The top of a tall, 20 kg cabinet door is guided by a pin; its weight rests on a lower pivot. Design the part that holds the upper pin on the cabinet's roof.

Datum: midway between two M6 threads in the roof, at the roof's top face.
- Threads: 22 mm apart, in a line parallel to the cabinet's front, which is 13 mm ahead of them.
- Pin: 11.94 mm steel, its top end chamfered 2 mm for a weld, hanging square to the roof, 15 mm towards the hinge side and 53 mm forward.
- Load on the pin: up to 140 N in any level direction, 14 mm below the roof.
- The pin must be adjustable fore and aft by 1 mm either way, to set the door parallel.
- A front panel stands 67.2 mm ahead of the datum, a side panel 27.2 mm to the hinge side.
- The door's top edge runs 8 mm below the roof.

Room air, no upkeep. 400 per year.

Only sideways force reaches this pin, so a flat plate on the roof will do, reaching out over the door. I take 4 mm 304, laser cut to 50 x 78 mm and tumbled to take the edges off. It needs no bend and no coating.

The load acts 16 mm from the plate's mid-plane: 140 x 16 = 2240 N mm. Across the section weakened by both screw slots that gives about 23 MPa. Sideways, the 53 mm reach puts 140 x 53 / 22 = 340 N on each screw, which clamping holds.

The screw holes are slots, 6.6 wide and 10.6 long, fore and aft. They allow 2.3 mm back. Forward, the plate's edge meets the front panel after 1.2 mm, still more than the 1 mm asked. The pin's hole is 12.2 mm: the pin slips in, is squared up and welded from above, with the weld dressed flush.

The part in build123d (millimetres):

```python
"""Upper bracket, as it lies on the roof.

The origin is the middle of the cabinet's front, at the height of the roof's top face;
the brief's datum is at UPPER_FIX. +X points to the hinge side, +Y to the rear, +Z up.
"""

from build123d import *

PLATE = 4
PIVOT = (286, -40)
PIN_D = 12
UPPER_FIX = (271, 13)
FIX_PITCH = 22
UPPER_SCREWS = [(UPPER_FIX[0] + s * FIX_PITCH / 2, UPPER_FIX[1]) for s in (-1, 1)]


def push(face, axis, span, mode=Mode.ADD):
    """Extrudes a section along an axis."""
    plane = {"X": Plane.YZ.offset(span[0]), "Y": Plane.XZ.offset(-span[0]), "Z": Plane.XY.offset(span[0])}[axis]
    extrude(plane * face, span[1] - span[0], dir=getattr(Axis, axis).direction, mode=mode)


def slab(axis, span, size, places=((0, 0),), r=0, mode=Mode.ADD):
    """Rounds of one diameter, or rectangles of one size, at each place."""
    with BuildSketch(mode=Mode.PRIVATE) as section:
        with Locations(*places):
            if not isinstance(size, tuple):
                Circle(size / 2)
            elif r:
                RectangleRounded(*size, r)
            else:
                Rectangle(*size)
    push(section.sketch, axis, span, mode)


def cut(axis, span, size, places=((0, 0),), r=0):
    slab(axis, span, size, places, r, Mode.SUBTRACT)


with BuildPart() as bracket:
    slab("Z", (0, PLATE), (50, 78), [(UPPER_FIX[0], -14)], r=4)
    cut("Z", (0, PLATE), PIN_D + 0.2, [PIVOT])
    cut("Z", (0, PLATE), (6.6, 10.6), UPPER_SCREWS, r=3)  # slots, to set the door parallel to its frame

result = bracket.part
```
